A belt module has a free-running toothed pulley at one end. This shaft carries it in two ball bearings.

All distances are from the pulley's middle. The pulley is 21 mm wide with a 15.2 mm bore; one end has a recess 16.7 mm across and 2 mm deep. It must turn with the shaft and stay centred. A flange of 15.1 mm bore lies against each side. Beyond these, bearings of 15 mm bore run from 11.9 to 18.9 mm. Fixed caps with a 14.6 mm bore start at 19 mm, and their outer faces lie at 22.4 mm; the shaft may not pass those.

At worst both belt runs pull 184 N the same way, 368 N in all. Dry air, up to 480 rpm, 500 shafts a year.

Strength hardly matters here. Half of 368 N at the bearing's middle, 15.4 mm out, bends the 15 mm section with 2.8 N m, or about 9 MPa. The fits decide the shape, and I turn it from stainless 303.

The pulley's seat is 15.24 mm, a press fit of 0.04 mm in its bore. The bearing seats are 15.006 mm, so the pulley slides freely over one of them and starts to press only on its own seat. A short taper leads it on.

A collar of 16.6 x 2 mm stops it and disappears in the pulley's recess, flush with its side. The flange there can then lie flat.

Past the bearings the shaft drops to 13.98 mm to clear the caps. It ends 21.5 mm from the middle, 0.9 mm inside their outer faces.

CAD program (CadQuery, mm):

```python
"""Idler shaft."""

import cadquery as cq

LEAD_IN = 0.3  # chamfer of the bearing seats' outer edges; the shaft's ends have twice as much
PULLEY_W = 21
FLANGE_T = 1
FLANGE_BOSS = 0.4
BEARING_W = 7
END_D = 14
SHORT_END = 21.5
SEAT_D, JOURNAL_D, SHAFT_PLAY = 15.24, 15.006, 0.02  # the pulley's press fit and the k5 bearing seats
COLLAR_D = 16.6
COLLAR_W = 2
COLLAR_Z = COLLAR_W - PULLEY_W / 2
BEARING_Y = PULLEY_W / 2 + FLANGE_T + FLANGE_BOSS  # leaves 0.1 of end play under each cap


def turned(outline):
    """A round piece about z from its outline of radii and heights."""
    return cq.Workplane("XZ").polyline(outline).close().revolve(360, (0, 0), (0, 1))


def shaft_half(end):
    """Radii and heights from the pulley's side to one end."""
    seat, seat_end, r = JOURNAL_D / 2, BEARING_Y + BEARING_W, (END_D - SHAFT_PLAY) / 2
    return [(seat, PULLEY_W / 2), (seat, seat_end - LEAD_IN), (seat - LEAD_IN, seat_end), (r, seat_end), (r, end - 2 * LEAD_IN), (r - 2 * LEAD_IN, end), (0, end)]


PULLEY_SEAT = [(COLLAR_D / 2, -PULLEY_W / 2), (COLLAR_D / 2, COLLAR_Z), (SEAT_D / 2, COLLAR_Z), (SEAT_D / 2, PULLEY_W / 2 - 2 * LEAD_IN)]
below = SHORT_END
above = SHORT_END

result = turned([(r, -z) for r, z in reversed(shaft_half(below))] + PULLEY_SEAT + shaft_half(above))
```
